This is the outer body of a robotic mower, 30,000 a year, kept outdoors; it floats 10 mm each way and lifts 7 mm, so that knocks of 0.5 J and lifts can be sensed. With x forward from the drive axle and heights from the lawn, it rests at height 204 on four studded posts at (50, ±80) and (−240, ±103), through rubber sockets 20 mm across and 7 mm high, and a shouldered screw with an 11 mm neck and 16 mm head locks it to a fifth at (90, 0). It clears wheels of 105 mm radius at y ±144 to ±174 and a chassis flange ending at x 159, height 142; carries 8 × 3 mm magnets at (68, ±36), height 177, over sensor boards at height 162 under the chassis roof at 173, and a lid on 3 mm pins at (130, ±55), height 200, which two more such magnets at (−326, ±19), their tops at height 203, hold shut; lets the height knob, 58 mm across at (−130, 0), and the stop and start buttons behind it, in a housing 77 mm wide that ends at x −286, come up through its deck; and meets a screwed-on tail skirt along a line from x −129, height 112, to x −400, height 170, whose screw bosses face forward at (−172, ±158), height 101, and (−352, ±70), height 149.

Sun and knocks point to ASA, injection moulded with a 3 mm wall. One moulding carries every seat, so the magnets and sockets keep their places relative to each other.

The wheel arches stand 115 mm above the axle at the top and wider fore and aft, which leaves room for the 10 mm float.

Round walls inside the roof hold the four sockets. The lock screw's neck passes an 11.6 mm hole, too small for its head. Two stems reach down to hold the magnets 4 mm above the chassis roof, 15 mm above the sensor boards under it.

Three ribs in the nose start 10 mm ahead of the chassis flange and end the float there, so the rubber isn't overstretched.

A sunk deck takes the lid. Its hinge forks are open above, with lips slightly narrower than the pins, so the lid clips in without tools. The mould parts at the pins' middle there, which avoids slides.

Four lugs take the skirt's screws, and four tabs keep the seam flush.

CAD program (CadQuery, mm):

```python
"""Shell."""

import math
import cadquery as cq

SHELL_RINGS = [
    (0, [(202, 0, 30), (200, 50, 30), (193, 93, 30), (184, 127, 30), (168, 163, 30), (128, 178, 30), (87, 180, 30), (45, 181, 30), (0, 181, 30), (-45, 181, 30),
         (-86, 180, 30), (-119, 179, 30), (-144, 177, 30), (-187, 173, 30), (-253, 160, 30), (-315, 136, 30), (-357, 103, 30), (-376, 55, 30), (-378, 0, 30)]),  # hem
    (9, [(199, 0, 92), (197, 50, 92), (190, 93, 92), (180, 127, 93), (163, 160, 101), (132, 173, 163), (91, 175, 207), (47, 175, 229), (0, 175, 237), (-45, 175, 229),
         (-85, 175, 208), (-119, 174, 181), (-144, 173, 171), (-187, 169, 172), (-253, 156, 173), (-311, 132, 173), (-353, 100, 171), (-372, 54, 168), (-374, 0, 167)]),  # bumper, arch lip, flank
    (0, [(192, 0, 148), (190, 49, 148), (183, 90, 148), (170, 121, 150), (151, 146, 157), (119, 160, 186), (86, 165, 217), (44, 166, 238), (0, 166, 246), (-45, 167, 238),
         (-85, 169, 216), (-118, 171, 193), (-143, 171, 184), (-187, 168, 185), (-253, 155, 186), (-309, 130, 186), (-351, 99, 183), (-369, 53, 179), (-371, 0, 178)]),  # swell of nose and fenders
    (7, [(167, 0, 187), (165, 46, 187), (158, 84, 187), (149, 108, 188), (130, 126, 195), (106, 138, 208), (78, 145, 226), (41, 149, 242), (0, 150, 249), (-46, 153, 241),
         (-83, 158, 223), (-117, 164, 203), (-142, 167, 195), (-187, 164, 195), (-253, 150, 195), (-304, 126, 195), (-345, 95, 193), (-361, 51, 189), (-363, 0, 188)]),  # ridge
    (12, [(149, 0, 195), (148, 44, 195), (143, 78, 195), (137, 97, 197), (122, 109, 202), (100, 114, 209), (73, 118, 215), (38, 124, 223), (0, 129, 227), (-44, 135, 229),
          (-80, 142, 228), (-112, 151, 222), (-140, 162, 213), (-187, 158, 212), (-253, 143, 210), (-300, 122, 207), (-337, 91, 204), (-350, 49, 203), (-351, 0, 203)]),  # valley beside the lid
    (8, [(124, 0, 208), (123, 39, 208), (120, 67, 209), (116, 81, 210), (107, 90, 214), (91, 94, 219), (69, 96, 224), (35, 100, 232), (0, 104, 237), (-43, 108, 240),
         (-79, 112, 242), (-112, 121, 243), (-139, 135, 240), (-187, 135, 238), (-249, 123, 232), (-290, 104, 226), (-318, 77, 221), (-327, 43, 219), (-329, 0, 219)]),  # inside the lid's edge
]
SHELL_TOP = 275  # the last ring is drawn up to here, and the lid's recess takes it away
SHELL_WALL = 3
SEAM = [(-129, 112), (-400, 170)]  # between shell and tail skirt: x, z
NOSE_HEM = [(230, 55), (172, 53)]
NOSE_FOOT = [(150, 48), (137, 62)]
ARCH = [(135, 94), (125, 137), (104, 172), (73, 200), (37, 215), (0, 220), (-40, 214), (-78, 194), (-108, 165), (-124, 134)]
NOSE_PANEL, NOSE_PANEL_X = [(69, 117, 14), (145, 205, 0), (145, 240, 0)], 190
NOSE_PANEL_FLOOR = [(100, 193, 179), (145, 186, 172), (170, 175, 161), (205, 156, 142)]
SKIRT_SCREWS = [(-172, 158, 101), (-352, 70, 149)]  # face of the boss, y, z
LUG_T, LUG_W, LUG_FLANGE = 2.2, 13, (1.4, 9)
SEAM_TABS = [(-222, 159.1), (-290, 136.7)]  # x, and y of the edge that the skirt's wall lies against
NOSE_STOPS = (-14, 0, 14)
LID_EDGE = [(145, 0), (143, 51), (140, 90), (120, 108), (67, 111), (-4, 115), (-64, 124), (-105, 130), (-122, 134), (-126, 153), (-134, 162), (-186, 155), (-248, 141), (-300, 119),
            (-331, 88), (-340, 44), (-342, 0)]
LID_GAP = 0.8
DECK_ROWS = [
    (0, [(160, 0, 188), (160, 50, 188), (160, 92, 186), (160, 140, 168)]),
    (0, [(122, 0, 213), (122, 50, 213), (120, 86, 209), (120, 140, 168)]),
    (0, [(96, 0, 218), (96, 50, 218), (96, 88, 218), (96, 140, 178)]),
    (0, [(35, 0, 230), (35, 50, 230), (35, 95, 232), (35, 145, 199)]),
    (0, [(-40, 0, 234), (-40, 55, 234), (-40, 101, 238), (-40, 155, 209)]),
    (0, [(-105, 0, 231), (-105, 60, 231), (-105, 110, 238), (-105, 172, 204)]),
    (0, [(-145, 0, 228), (-145, 65, 228), (-145, 130, 236), (-145, 178, 190)]),
    (0, [(-200, 0, 222), (-200, 65, 224), (-200, 129, 232), (-200, 175, 187)]),
    (0, [(-262, 0, 212), (-262, 60, 214), (-262, 113, 224), (-262, 165, 182)]),
    (0, [(-322, 0, 208), (-320, 45, 209), (-312, 86, 213), (-325, 150, 166)]),
    (0, [(-365, 0, 190), (-365, 45, 189), (-365, 86, 180), (-365, 130, 156)]),
]
DECK_CREASES = [0, 0, 10, 0]
DECK_WINDOWS = [([(-62, 92, 10), (-165, 100, 200), (-213, 97, 8), (-224, 85, 8), (-256, 84, 8), (-266, 89, 8), (-315, 74, 18)], [(-40, 222), (-180, 218), (-330, 192)]),
                ([(48, 42, 24), (24, 78, 20), (-36, 83, 14)], [(70, 213), (-45, 225)])]
FINGER_RECESS = (-334, 52, 188)  # front wall, half width, floor
CATCH_X, CATCH_Y, CATCH_Z = -326, 19, 203
FITTING_WELL, FITTING_COLLAR = 27.6, (35, 1.5)  # round the heads of the two rear studs and the lock screw; the collar's diameter and height
HINGE_X, HINGE_Y, HINGE_Z = 130, 55, 200
HINGE_SLOT_X, HINGE_SLOT_Z = 117.5, 186
PIN_D, PIN_L, FORK_W, FORK_LIP, KNUCKLE_W = 3, 16, 5, 0.3, 4.2
DRAFT = 1
CHASSIS = [(152, 58, 40), (128, 112, 30), (-150, 112, 45), (-215, 82, 45), (-306, 66, 25)]  # outer wall at the rim
RIM_Z = 142
RIM_W = 7
CLEAR = 3.9
SENSOR_X = 68
SENSOR_Y = 36
POSTS = [(50, -80), (50, 80), (-240, -103), (-240, 103)]
LOCK_AT = (90, 0)
LOCK_FLOOR = 2.5
POST_Z = 174
POST_L = 30
FLOAT = 10
SOCKET_Z, SOCKET_D, SOCKET_L = POST_Z + POST_L, 20, 7
STUD_HEAD = (13, 4)
STUD_NECK = 11
STUD_PLAY = 0.3
SENSOR_MAGNET_Z = 177


def whole(half):
    """A left half, from the front back, with its mirror image."""
    return [*half, *((p[0], -p[1], *p[2:]) for p in reversed(half) if p[1])]


def oblong(x0, x1, half, r=0, y=0):
    return [(x1, y + half, r), (x0, y + half, r), (x0, y - half, r), (x1, y - half, r)]


def outline(corners, inset=0, z=0):
    """A polygon of corners (x, y, radius), rounded, and set in by inset."""
    points = [cq.Vector(x, y, z) for x, y, _ in corners]
    sense = math.copysign(1, sum(a.cross(b).z for a, b in zip(points, points[1:] + points[:1])))
    bends = []
    for k, point in enumerate(points):
        a, b = (point - points[k - 1]).normalized(), (points[(k + 1) % len(points)] - point).normalized()
        turn = math.atan2(a.cross(b).z, a.dot(b)) * sense
        inward = cq.Vector(0, 0, sense).cross(a + b).normalized()
        point = point + inward * (inset / math.cos(turn / 2))
        r = max(corners[k][2] - math.copysign(1, turn) * inset, 0.3) if corners[k][2] else 0
        reach, sag = r * abs(math.tan(turn / 2)), math.copysign(r / math.cos(turn / 2) - r, turn)
        bends.append([point - a * reach, point + inward * sag, point + b * reach] if r else [point])
    edges = []
    for bend, following in zip(bends, bends[1:] + bends[:1]):
        edges += [cq.Edge.makeThreePointArc(*bend)] if len(bend) > 1 else []
        edges.append(cq.Edge.makeLine(bend[-1], following[0]))
    return cq.Wire.assembleEdges(edges)


def solid_of(faces):
    return cq.Solid.makeSolid(cq.Shell.makeShell(faces))


def stack(corners, *levels):
    """A solid through the outline at levels of (z, inset)."""
    faces = []
    for face in cq.Solid.makeLoft([outline(corners, inset, z) for z, inset in levels], True).Faces():
        edges = face.Edges()
        straight = all(abs((e.endPoint() - e.startPoint()).Length - e.Length()) < 1e-5 for e in edges)
        if face.geomType() == "BSPLINE" and straight:  # a flat side
            face = cq.Face.makeFromWires(cq.Wire.assembleEdges([cq.Edge.makeLine(e.startPoint(), e.endPoint()) for e in edges]))
        faces.append(face)
    return solid_of(faces)


def lean(height, draft=DRAFT):
    return abs(height) * math.tan(math.radians(draft))


def drafted(corners, z0, z1, inset=0, draft=DRAFT):
    """The outline at z0, narrowing toward z1."""
    return stack(corners, (z0, inset), (z1, inset + lean(z1 - z0, draft)))


def turned(*points):
    """A half section of points (r, z), revolved about z."""
    return cq.Workplane("XZ").polyline(points).close().revolve(360, (0, 0, 0), (0, 1, 0)).val()


def peg(d, z0, z1, draft=0.6):
    """A boss or a core pin, d across at z0 and narrowing toward z1."""
    return turned((0, z0), (d / 2, z0), (d / 2 - lean(z1 - z0, draft), z1), (0, z1))


def rod(d, z0, z1):
    return peg(d, z0, z1, 0)


def above(line, top=300, half=250):
    """All above a side view of points (x, z), drawn right across."""
    points = [*line, (line[-1][0], top), (line[0][0], top)]
    return cq.Workplane("XZ", origin=(0, half, 0)).polyline(points).close().extrude(2 * half).val()


def both_sides(x, y):
    return [(x, -y), (x, y)]


def flipped(point):
    return cq.Vector(point.x, -point.y, point.z)


def flowing(points, creases=None, start=False, end=False):
    """A fair line near the points, with a rounded crease where one has a radius. start, end: it runs on there into its mirror image."""
    line = []
    for k, (point, r) in enumerate(zip(points, creases or [0] * len(points))):
        flank = [point + (points[j] - point) * min(r / (points[j] - point).Length, 0.34) for j in (k - 1, k + 1) if r]
        line += [flank[0], point, flank[1]] if r else [point]
    for _ in range(2):
        head = (flipped(line[1]) + line[0] * 6 + line[1]) / 8 if start else line[0]
        tail = (flipped(line[-2]) + line[-1] * 6 + line[-2]) / 8 if end else line[-1]
        kept = [*((a + b * 6 + c) / 8 for a, b, c in zip(line, line[1:], line[2:])), tail]
        line = [head, *(p for a, b, c in zip(line, line[1:], kept) for p in ((a + b) / 2, c))]
    return line


def net(rows, creases=None, **ends):
    """The close net of points on a skin."""
    columns = [flowing([cq.Vector(*p) for p in column], [r for r, _ in rows]) for column in zip(*(points for _, points in rows))]
    return [flowing(row, creases, **ends) for row in zip(*columns)]


def skin(rows, depth=0):
    """The face through a net, or depth behind it."""
    def behind(i, j):
        row, point = rows[i], rows[i][j]
        before, after = (row[k] if 0 <= k < len(row) else flipped(row[2 * j - k]) if abs(point.y) < 1e-6 else point for k in (j - 1, j + 1))
        normal = (after - before).cross(rows[min(i + 1, len(rows) - 1)][j] - rows[max(i - 1, 0)][j]).normalized()
        return point - cq.Vector(normal.x * (j > 0 or not point.y), normal.y, normal.z * (0 < i < len(rows) - 1)) * depth  # flat borders stay flat
    points = [[behind(i, j) for j in range(len(rows[0]))] for i in range(len(rows))] if depth else rows
    return cq.Face.makeSplineApprox(points, tol=0.05, minDeg=3, maxDeg=3)


def under(face, reach=130):
    """All that lies under a skin and its mirror image."""
    half = cq.Solid.extrudeLinear(face, cq.Vector(0, 0, -reach))
    return half.fuse(half.mirror("XZ"))


def closed(face):
    """The solid inside a skin, its mirror image and flat lids on their borders."""
    faces = [face, face.mirror("XZ")]
    for edge in face.Edges():
        if edge.positionAt(0.5).y > 1:
            ends = [cq.Edge.makeLine(p, flipped(p)) for p in (edge.startPoint(), edge.endPoint()) if p.y > 1]
            faces.append(cq.Face.makeFromWires(cq.Wire.assembleEdges([edge, edge.mirror("XZ"), *ends])))
    return solid_of(faces)


def lid_outline(gap, z):
    half = flowing([cq.Vector(x, y, z) for x, y in LID_EDGE], start=True, end=True)
    points = half + [flipped(p) for p in half[-2:0:-1]]
    out = [(points[(k + 1) % len(points)] - points[k - 1]).cross(cq.Vector(0, 0, 1)).normalized() for k in range(len(points))]
    moved = [p + n * gap for p, n in zip(points, out)]
    n, step = len(moved), 8
    runs = [[(moved[j % n], (moved[(j + 1) % n] - moved[j - 1]) / 2) for j in range(k, k + step + 1)] for k in range(0, n, step)]
    return cq.Wire.assembleEdges([cq.Edge.makeSpline([p for p, _ in run], tangents=[run[0][1], run[-1][1]], parameters=[float(k) for k in range(step + 1)], scale=False)
                                  for run in runs])


def seam_z(x):
    (x0, z0), (x1, z1) = SEAM
    return z0 + (z1 - z0) * (x - x0) / (x1 - x0)


def below_hem():
    """All that lies under the shell's lower edge, seen from the side."""
    return (
        cq.Workplane("XZ", origin=(0, 250, 0))
        .moveTo(*NOSE_HEM[0])
        .lineTo(*NOSE_HEM[1])
        .spline(NOSE_FOOT, tangents=[(-1, -0.1), (-0.08, 1)], includeCurrent=True)
        .spline([*ARCH, SEAM[0]], tangents=[(-0.08, 1), (-0.12, -1)], includeCurrent=True)
        .lineTo(*SEAM[1])
        .lineTo(SEAM[1][0], 0)
        .lineTo(NOSE_HEM[0][0], 0)
        .close()
        .extrude(500)
        .val()
    )


def nose_panel(depth):
    """The shallow panel in the nose, which runs out upward."""
    wires = []
    for z, mid, side in NOSE_PANEL_FLOOR:
        corners = [cq.Vector(*p, z) for p in [(side - depth, 120), (240, 120), (240, -120), (side - depth, -120)]]
        wires.append(cq.Wire.assembleEdges([cq.Edge.makeThreePointArc(corners[-1], cq.Vector(mid - depth, 0, z), corners[0]),
                                            *(cq.Edge.makeLine(a, b) for a, b in zip(corners, corners[1:]))]))
    floor = cq.Solid.makeLoft(wires)
    frame = [(y, z, r) for y, z, r in NOSE_PANEL] + [(-y, z, r) for y, z, r in reversed(NOSE_PANEL)]
    plane = cq.Plane.named("YZ", (NOSE_PANEL_X - depth, 0, 0))
    return floor.intersect(stack(frame, (15, -12 - depth / 3), (-35, 28 - depth / 3)).moved(plane.location)).clean()


def sunk(depth):
    """What is sunk into the shell from above; with a depth, the same grown by the wall."""
    deck = under(skin(net(DECK_ROWS, DECK_CREASES, start=True), depth))
    recess = cq.Solid.makeLoft([lid_outline(LID_GAP + depth + lean(z - HINGE_Z, 0.6), z) for z in (HINGE_SLOT_Z, 300)], True)
    hinge_slot = drafted(oblong(HINGE_SLOT_X - depth - 2, 200, 150), 300, 180)
    front, half, floor = FINGER_RECESS
    wells = [(spot, SOCKET_Z + SOCKET_L + 2.5) for spot in POSTS[2:]] + [(LOCK_AT, SOCKET_Z + LOCK_FLOOR)]
    recess = recess.cut(deck.cut(hinge_slot).clean()).clean()
    if not depth:
        raised = deck.translate(cq.Vector(0, 0, FITTING_COLLAR[1]))
        collars = [peg(FITTING_COLLAR[0], z, 240, 2).translate(cq.Vector(*spot, 0)).intersect(raised).clean() for spot, z in wells]
        recess = recess.cut(*collars).clean()
    tools = [recess, nose_panel(depth),
             stack(oblong(-400, front, half, 6), (floor - depth, -depth), (240, -depth - 4)),
             stack(oblong(front - 12, CATCH_X + 14, half + 5, 4), (CATCH_Z - depth, -depth), (240, -depth - 4))]
    tools += [stack(whole(plan), (185, 1 - depth), (260, -2 - depth)).intersect(above(edge)).clean() for plan, edge in DECK_WINDOWS]
    return tools + [peg(FITTING_WELL + 2 * depth, z - min(depth, 2.5), 250, -4).translate(cq.Vector(*spot, 0)) for spot, z in wells]


def shell_skin(depth):
    top = (0, [(x, y, SHELL_TOP) for x, y, _ in SHELL_RINGS[-1][1]])
    return closed(skin(net([*SHELL_RINGS, top], start=True, end=True), depth))


def hinge_forks(way):
    """The forks that the lid's pins clip into, above the pins' middle (way 1) or below it. Forced past its stop, the lid lets go of them."""
    r, bore, wall = PIN_D / 2 + 1.8, PIN_D / 2 + 0.1, HINGE_SLOT_X - HINGE_X - 3.1
    lip = (PIN_D - FORK_LIP) / 2
    side = cq.Workplane("XZ", origin=(0, FORK_W / 2, 0))
    fork = (
        side.circle(r).extrude(FORK_W)
        .union(side.polyline([(wall, -r), (0, -r), (0, 2), (-2.5, r), (wall, 10)]).close().extrude(FORK_W))
        .cut(side.circle(bore).extrude(FORK_W))
        .cut(side.polyline([(-lip, 0), (lip, 0), (lip, 1.4), (lip + 1, 5), (-lip - 1, 5), (-lip, 1.4)]).close().extrude(FORK_W))
        .intersect(cq.Workplane("XY").box(60, 60, 40).translate((0, 0, 20 * way)))
        .val()
    )
    return [fork.translate(place) for place in fork_places()]


def fork_places():
    return [cq.Vector(HINGE_X, y + side * (KNUCKLE_W / 2 + 0.4 + FORK_W / 2), HINGE_Z) for y in (-HINGE_Y, HINGE_Y) for side in (-1, 1)]


def pin_bores():
    bore = cq.Workplane("XZ", origin=(0, FORK_W / 2, 0)).circle(PIN_D / 2 + 0.1).extrude(FORK_W).val()
    return [bore.translate(place) for place in fork_places()]


def hinge_sills():
    """Round the forks the mould parts at the pins' middle."""
    return [drafted(oblong(HINGE_SLOT_X - 8, HINGE_X + 6, PIN_L / 2 + 3, y=y), 180, HINGE_Z, draft=3) for y in (-HINGE_Y, HINGE_Y)]


def stud_holes():
    lock = rod(STUD_NECK + 2 * STUD_PLAY, SOCKET_Z, SOCKET_Z + 4).translate(cq.Vector(*LOCK_AT, 0))
    return [lock, *(rod(STUD_HEAD[0] + 1, SOCKET_Z + SOCKET_L, SOCKET_Z + SOCKET_L + 4).translate(cq.Vector(*at, 0)) for at in POSTS[2:])]


def shell_outside():
    outside = shell_skin(0)
    for tool in sunk(0) + stud_holes():
        outside = outside.cut(tool).clean()
    magnet = rod(8.1, CATCH_Z - 3, CATCH_Z + 1)
    outside = outside.cut(*(magnet.translate(cq.Vector(*at, 0)) for at in both_sides(CATCH_X, CATCH_Y))).clean()
    outside = outside.cut(drafted(oblong(CATCH_X - 3, CATCH_X + 3, CATCH_Y - 6, 2), CATCH_Z + 1, CATCH_Z - 0.6, draft=10)).clean()  # the strip between the magnets
    outside = outside.fuse(*hinge_sills()).clean()
    outside = outside.cut(*pin_bores()).clean()
    return outside.fuse(*hinge_forks(1)).clean()


def skirt_lug(x, y, z, side):
    """A channel that hangs from the shell and takes a screw of the skirt."""
    top, wall_side, (t, deep) = 215, y + 6.5, LUG_FLANGE
    lug = drafted(oblong(x, x + LUG_T, LUG_W / 2, y=y), z - 5, top, 0.06, draft=-0.55)
    lug = lug.fuse(*(drafted(oblong(x + 1, x + deep, t / 2, y=y + way * (LUG_W - t) / 2), z - 5, top, 0.06, draft=-0.55) for way in (-1, 1))).clean()
    web = oblong(x + 0.3, x + LUG_T - 0.3, 9, y=wall_side) if y > 100 else oblong(x - 25, x + 1, 0.9, y=y)
    foot = seam_z(x - 25) + 1
    lug = lug.fuse(drafted(web, foot, top, draft=-0.55)).clean()
    return lug if side > 0 else lug.mirror("XZ")


def lug_hole(x, y, z):
    return cq.Workplane("YZ", origin=(x - 1, y, z)).circle(CLEAR / 2).extrude(LUG_T + 1.5).val()


def seam_tab(x, y, side):
    """A rib that reaches 6 past the seam, and keeps the skirt's wall flush with the shell's."""
    z = seam_z(x)
    tab = drafted(oblong(x - 0.6, x + 0.6, 3, y=y - 3), z - 6, z + 2, draft=-0.55)
    tab = tab.fuse(drafted(oblong(x - 0.7, x + 0.7, 6.1, y=y), z + 1, 225, draft=-0.55)).clean()
    return tab if side > 0 else tab.mirror("XZ")


def shell_hollow():
    """The room in and under the shell, less all that is moulded on inside it."""
    hollow = shell_skin(SHELL_WALL)
    for tool in sunk(SHELL_WALL):
        hollow = hollow.cut(tool).clean()
    hollow = hollow.fuse(below_hem(), *hinge_sills()).clean()
    seat = SOCKET_Z + SOCKET_L
    socket = turned((SOCKET_D / 2 + 0.5, SOCKET_Z), (SOCKET_D / 2 + 2.4, SOCKET_Z), (SOCKET_D / 2 + 2.9, 240), (SOCKET_D / 2 - 1.3, 240), (SOCKET_D / 2 - 1, seat),
                    (SOCKET_D / 2, seat), (SOCKET_D / 2, SOCKET_Z + 0.5))
    hollow = hollow.cut(*(socket.translate(cq.Vector(*at, 0)) for at in POSTS)).clean()
    z = SENSOR_MAGNET_Z
    stem = turned((4.05, z), (5.7, z), (6.3, 240), (2.7, 240), (3.4, z + 3), (4.05, z + 3))  # for the magnets that tell a knock or a lift
    hollow = hollow.cut(*(stem.translate(cq.Vector(*at, 0)) for at in both_sides(SENSOR_X, SENSOR_Y))).clean()
    catch = peg(12.2, CATCH_Z, CATCH_Z - 4.5)
    hollow = hollow.cut(*(catch.translate(cq.Vector(*at, 0)) for at in both_sides(CATCH_X, CATCH_Y))).clean()
    hollow = hollow.cut(*hinge_forks(-1)).clean()
    hollow = hollow.cut(*pin_bores()).clean()
    hollow = hollow.cut(*(skirt_lug(*at, side) for at in SKIRT_SCREWS for side in (-1, 1))).clean()
    hollow = hollow.cut(*(seam_tab(*at, side) for at in SEAM_TABS for side in (-1, 1))).clean()
    stops = [drafted(oblong(CHASSIS[0][0] + RIM_W + FLOAT + 0.1, 200, 0.7, y=y), RIM_Z - 8, 184, draft=-0.55) for y in NOSE_STOPS]
    return hollow.cut(*stops).clean()


shell = shell_outside().cut(shell_hollow()).clean()
shell = shell.cut(*(lug_hole(x, side * y, z) for x, y, z in SKIRT_SCREWS for side in (-1, 1))).clean()

result = cq.Workplane(obj=shell)
```
